A cable bundle rises through the hollow waist of a robot and leaves through a hole in the top of the turning frame. This part closes that hole round the cables.

What it has to do:
- Fit a plain hole of 54 mm in cast iron. A fixed tube ends 13 mm below the hole's rim and must not be touched, as it doesn't turn with the frame.
- Hold a bought split cable seal: body 30.6 mm across, two ribs of 32.4 mm, 15 mm long, made for a 30 mm bore.
- Turn the cables with the frame, and leave them free to twist below the seal.
- Stay within 36 mm of the hole's axis and 50 mm above the rim, where the cables bend away.
- Keep out hose water, and dust and water to IP67 (30 minutes under 1 m of water), and go in and out by hand.

Yearly need: 1,500.

The hole and the seal differ by 24 mm in diameter, so the part is a hollow cone: a plug below, a neck above. TPU suits it, because it gives enough to seal in a bored hole and is firm enough to hold the cable seal still.

The plug is 54.6 mm, 0.6 mm larger than the hole, and goes 10 mm in, which leaves 3 mm to the fixed tube. Its lower edge tapers as a lead-in. A rim 3 mm thick and 60.6 mm across stops it at the surface.

The top 15 mm of the neck have a 30 mm bore, just the length of the cable seal. Below it the inside widens to about 45 mm, so nothing grips the wires where they twist. Above the frame the part stands 40 mm high.

Moulding gives the cone in one shot, and no inside face narrows downward, so it comes off its core.

The part in CadQuery (millimetres):

```python
"""Stopper. Pushed into the frame over the cable tube. The seal in its neck grips the cables, and they twist freely below it."""

import cadquery as cq

STOPPER_D = 54
STOPPER_L = 10
STOPPER_H = 40
INSERT_D = 30
INSERT_L = 15
RUBBER_GRIP = 0.6  # how much larger the plug is than its hole

r, bore, neck = (STOPPER_D + RUBBER_GRIP) / 2, INSERT_D / 2, STOPPER_H - INSERT_L

profile = (
    cq.Sketch()
    .polygon(
        [
            (r - 4.5, -STOPPER_L),
            (r - 1, -STOPPER_L),
            (r - 0.1, 2 - STOPPER_L),
            (r, 0),
            (r + 3, 0),
            (r + 2.9, 3),
            (r - 1.5, 3),
            (bore + 4, neck),
            (bore + 3.5, STOPPER_H),
            (bore, STOPPER_H),
            (bore, neck),
            (r - 5, 0),
            (r - 4.5, -STOPPER_L),
        ]
    )
    .vertices(cq.selectors.NearestToPointSelector((r + 2.9, 3, 0)))
    .fillet(1)
    .reset()
    .vertices(cq.selectors.NearestToPointSelector((r - 1.5, 3, 0)))
    .fillet(1.5)
    .reset()
    .vertices(cq.selectors.NearestToPointSelector((bore + 4, neck, 0)))
    .fillet(12)
    .reset()
)

stopper = cq.Workplane("XZ").placeSketch(profile).revolve(360, (0, 0, 0), (0, 1, 0))

result = stopper
```
